In a position servo, this part makes a potentiometer's shaft follow the output gear, and any play between them becomes an error in the angle. The aluminium gear has a socket for it, 5.6 × 3.9 mm with 1.1 mm corner radii and 2.1 mm deep, opening downward. The brass shaft is 3.5 mm in diameter with two flats 2.0 mm apart and reaches 1.9 mm into the socket from its mouth; it enters blind when the gear is lowered by hand. The pair turns ±95° and carries only the potentiometer's drag, with no side load. Some grease is present. The servo is made 30,000 times a year and uses one each.

A plain slot needs some clearance to go on blind, and clearance is what I can't have: with 2.1 mm over 2.0 mm flats, 2.9 mm wide, the shaft could turn about 2° either way.

So the slot is 3.7 × 2.1 mm and has four low, rounded ribs, two against each flat. As moulded they stand 1.92 mm apart, which alone would crush each by 0.04 mm as the shaft goes in. The block's press fit in the socket closes the slot by up to 0.06 mm, so the crush can reach 0.07 mm; the ribs are 0.09 mm high, so the flats still clear the slot's walls. Small ribs give way under hand force where a full-width fit would not. Acetal suits this: it yields without cracking, springs back enough to keep its grip and doesn't mind grease.

Outside, the block is 0.06 mm larger than the socket each way, for a press fit, with a chamfer on the end that enters first. The slot's mouth flares at 30° to catch the shaft. The part is moulded, with a blade in the core forming slot and ribs together.

The model, in FreeCAD:

```python
"""Potentiometer coupler. Pressed into the output gear, it grips the flats of the potentiometer's shaft. Origin: the middle of its underside."""

import math

import FreeCAD as App
import Part
from FreeCAD import Vector

RIM_LEAD = 30
LEAD_IN = 0.3
BREAK = 0.1
BEARING_WIDE = 2.5
LOWER_BEARING_Z = 2.1
RELIEF_DEEP = 0.3
SOCKET_LONG = 5.6
SOCKET_WIDE = 3.9
SOCKET_CORNER = 1.1
SOCKET_TOP = 7
COUPLER_GRIP, SLOT_LONG, SLOT_WIDE, SLOT_CORNER = 0.06, 3.7, 2.1, 0.3
CRUSH_RIB_D, CRUSH_RIB_PITCH, CRUSH = 0.8, 2, 0.04  # as moulded, each of four ribs overlaps a flat of the shaft so far, which leaves no play; the press fit adds to it
POT_FLATS = 2
COUPLER_Z = LOWER_BEARING_Z + BEARING_WIDE + RELIEF_DEEP
COUPLER_HIGH = SOCKET_TOP - COUPLER_Z


def rounded(long, wide, corner, z=0, inset=0):
    """The level outline of a rounded rectangle about the Z axis, moved inwards by the inset."""
    x, y = long / 2 - corner, wide / 2 - corner
    arcs = [
        Part.makeCircle(corner - inset, Vector(cx, cy, z), Vector(0, 0, 1), start, start + 90)
        for cx, cy, start in ((x, y, 0), (-x, y, 90), (-x, -y, 180), (x, -y, 270))
    ]
    edges = []
    for i, arc in enumerate(arcs):
        edges.append(Part.makeLine(arcs[i - 1].Vertexes[-1].Point, arc.Vertexes[0].Point))
        edges.append(arc)
    return Part.Wire(edges)


# Body, with a lead-in around its top
socket = (SOCKET_LONG + COUPLER_GRIP, SOCKET_WIDE + COUPLER_GRIP, SOCKET_CORNER + COUPLER_GRIP / 2)
lead_z = COUPLER_HIGH - LEAD_IN
body = Part.Face(rounded(*socket)).extrude(Vector(0, 0, lead_z))
lead = Part.makeLoft([rounded(*socket, z=lead_z), rounded(*socket, z=COUPLER_HIGH, inset=LEAD_IN / 2)], True, True)
coupler = body.fuse(lead)

# Slot for the shaft, with four crush ribs
slot = Part.Face(rounded(SLOT_LONG, SLOT_WIDE, SLOT_CORNER)).extrude(Vector(0, 0, COUPLER_HIGH))
rib_x = CRUSH_RIB_PITCH / 2
rib_y = (POT_FLATS - 2 * CRUSH + CRUSH_RIB_D) / 2
for x in (-rib_x, rib_x):
    for y in (-rib_y, rib_y):
        slot = slot.cut(Part.makeCylinder(CRUSH_RIB_D / 2, COUPLER_HIGH, Vector(x, y, 0)))
coupler = coupler.cut(slot)

# Mouth of the slot, narrowing upwards
mouth = (SLOT_LONG + 2 * BREAK, SLOT_WIDE + 2 * BREAK, SLOT_CORNER + BREAK)
mouth_high = 2 * LEAD_IN
mouth_inset = mouth_high * math.tan(math.radians(RIM_LEAD))
coupler = coupler.cut(Part.makeLoft([rounded(*mouth), rounded(*mouth, z=mouth_high, inset=mouth_inset)], True, True))

result = coupler.removeSplitter()
Part.show(result)
```
